A gantry's carriage has a saddle behind a fixed sheet cover and a front plate before it; two of these parts join them, one above the cover and one below. Saddle and plate are both 120 mm wide and 119 mm high, with M6 screws 48 mm to either side of the middle and 53.5 mm above and below it. The cover is 93 mm high, and its front stands 30 mm ahead of the saddle. About 16 kg hangs on the plate, centred some 130 mm in front of the saddle.

A switch flag is screwed under the lower part with two M4 screws, 25 mm to either side and 20 mm ahead of the saddle. Through the upper one a 3 mm key must reach two belt screws, 20 mm to either side and 4 mm ahead. Yearly need: 80.

Saddle and plate end 59.5 mm from the middle and the cover 46.5 mm, so there are 13 mm for each wing. A 12 mm flat bar of 6061 fits: flush outside, with 1 mm over the cover. It is 35 mm from front to back, which keeps the plate 5 mm clear of the cover's front.

The hanging load gives 157 x 0.13 = 20 N m. Over the 107 mm between the wings that is 190 N, pull above and push below, which is little for a bar 120 mm wide.

Long M6 screws run from the plate through the wing's whole depth into the saddle. Each wing therefore needs only two 6.6 mm holes, drilled from front to back, and milled front and back faces that are parallel, since these set the plate square.

Both wings get the same holes: two M4 threads for the flag and two 4.5 mm holes for the key. One piece then serves above and below.

The part in build123d (millimetres):

```python
"""Carriage wing. Its origin is the middle of its front face, which meets the plate; y runs back to the saddle, at 35."""

import math
from functools import cache
from itertools import product as each_of
from build123d import *

FRONT = (0, -1, 0)
UP = (0, 0, 1)


def pm(half, centre=0):
    """Two places, either side of a centre."""
    return (centre - half, centre + half)


def grid(*spans):
    """Every point of a pattern; each coordinate is one number or several."""
    return list(each_of(*(s if isinstance(s, (tuple, list)) else (s,) for s in spans)))


CLEARANCE = {3: 3.4, 4: 4.5, 5: 5.5, 6: 6.6, 8: 9}
DRILL_POINT = 118
RAIL_FACE_Y = 1886
Y_BLOCK_H = 28
SADDLE_W = 120
SADDLE_T = 12
SADDLE_Y = RAIL_FACE_Y - Y_BLOCK_H - SADDLE_T
WING_T, WING_SCREW_X = 12, pm(48)
CARRIAGE_Y, CARRIAGE_T = 1801, 10
WING_D = SADDLE_Y - CARRIAGE_Y - CARRIAGE_T
FLAG_HOLES = grid(pm(25), 15)
Y_CLAMP_HOLES = grid(pm(20), -4)


def on(points, out):
    """Places on a face whose outward normal is out."""
    return [Plane(origin=p, z_dir=out).location for p in points]


def at_z(pattern, z, x=0, y=0):
    return [(p[0] + x, p[1] + y, z) for p in pattern]


def block(x, y, z, mode=Mode.ADD):
    """A block between limits."""
    with Locations((x[0], y[0], z[0])):
        Box(x[1] - x[0], y[1] - y[0], z[1] - z[0], align=Align.MIN, mode=mode)


@cache
def revolved(*profile):
    """A profile of (radius, z) points, turned about z."""
    with BuildPart() as part:
        with BuildSketch(Plane.XZ):
            Polygon(*profile, align=None)
        revolve(axis=Axis.Z)
    return part.part


def cone_height(d):
    return d / 2 / math.tan(math.radians(DRILL_POINT / 2))


def cut(profile, points, out):
    tool = revolved(*profile)
    with Locations(*on(points, out)):
        add(tool, mode=Mode.SUBTRACT)


def drill(d, depth, points, out, blind=False):
    """Holes; a blind one ends in the drill's point."""
    cut([(0, 0), (d / 2, 0), (d / 2, -depth), (0, -depth - blind * cone_height(d))], points, out)


@cache
def make_carriage_wing():
    with BuildPart() as part:
        block(pm(SADDLE_W / 2), (0, WING_D), pm(WING_T / 2))
        drill(CLEARANCE[6], WING_D, grid(WING_SCREW_X, 0, 0), FRONT)
        drill(4, WING_T, at_z(FLAG_HOLES, WING_T / 2), UP)
        drill(CLEARANCE[4], WING_T, at_z(Y_CLAMP_HOLES, WING_T / 2, y=WING_D), UP)  # a key reaches the belt's clamp
    return part.part


result = make_carriage_wing()
```
